Job: join an outrunner's magnet ring to its shaft and carry the propeller of a quadcopter. Datum: the top edge of the steel ring that holds the magnets, on the motor's axis, heights upward.

- Steel ring: 42 mm bore, 44 mm outside. The magnets inside it end at -3 mm.
- Windings: about 36 mm across, up to -0.5 mm. They are cooled only by air passing through the motor.
- Shaft: a collar at +0.6 mm, then a press seat of 6.03 mm up to +6.8 mm.
- Propeller: its hub, 20 mm across, sits at +7.5 mm. Two M3 screws, 12 mm apart, reach 5 mm below that face.

Peak torque is 0.83 N m and thrust 30 N, at up to 4,800 rpm. Any runout shakes the camera. We build 800 a year.

Runout decides the process. The register for the ring and the shaft's bore are turned in one chucking, in aluminium 6061-T6, which keeps the spinning mass low. Vents and threads are then milled.

A 41.96 mm register, 2 mm long, enters the steel ring, and a 44 mm flange rests on its edge. The underside is hollowed to 38.6 mm across, up to the shaft's collar, so the windings have 1.1 mm of air above them. The 6 mm bore gives a 0.03 mm press on the shaft.

Six 7 mm vents on a 29.6 mm circle let the cooling air out and leave spokes 7.8 mm wide between them. The outer face slopes down toward the rim, where less metal is needed.

The hub is 19 mm across. Its M3 threads run through 6.9 mm of metal, more than the screws' 5 mm. At 12 mm apart they share 0.83 N m as 69 N each.

The model, in CadQuery:

```python
"""Motor bell. Heights start at the register's lower edge, 2 mm below the top edge of the steel ring."""

import math
import cadquery as cq


def polar(r, angle):
    return r * math.cos(math.radians(angle)), r * math.sin(math.radians(angle))


def ring_of(count, diameter, start=0):
    return [polar(diameter / 2, start + 360 * k / count) for k in range(count)]


BELL_D = 44
BELL_H = 9.5
BELL_RECESS = 2.6
BELL_VENTS, BELL_VENT_D = ring_of(6, 29.6), 7
PROP_SCREWS = [(0, -6), (0, 6)]  # two M3 at 12 mm; the shaft's 4 mm end, which stands out of the hub, centres the propeller
MOTOR_BELL = ([(41.36, 0), (41.96, 0.3), (41.96, 2), (BELL_D, 2), (BELL_D, 3.2), (28, 6.6), (19, 6.6), (19, BELL_H - 0.3), (18.4, BELL_H)],
              [(38.6, 0), (38.6, BELL_RECESS), (6, BELL_RECESS), (6, BELL_H)])


def lathe_form(form):
    """Revolves an outside and a bore, both given as (diameter, z), about Z."""
    outside, bore = form
    return (
        cq.Workplane("XZ")
        .polyline([(d / 2, z) for d, z in outside + bore[::-1]])
        .close()
        .revolve(360, (0, 0), (0, 1))
    )


def posts(spots, d, z0, z1):
    """Round bosses, d across, from z0 to z1."""
    return cq.Workplane("XY", origin=(0, 0, z0)).pushPoints(spots).circle(d / 2).extrude(z1 - z0)


bell = (
    lathe_form(MOTOR_BELL)
    .cut(posts(BELL_VENTS, BELL_VENT_D, 0, BELL_H))
    .cut(posts(PROP_SCREWS, 3, 0, BELL_H))
)

result = bell
```
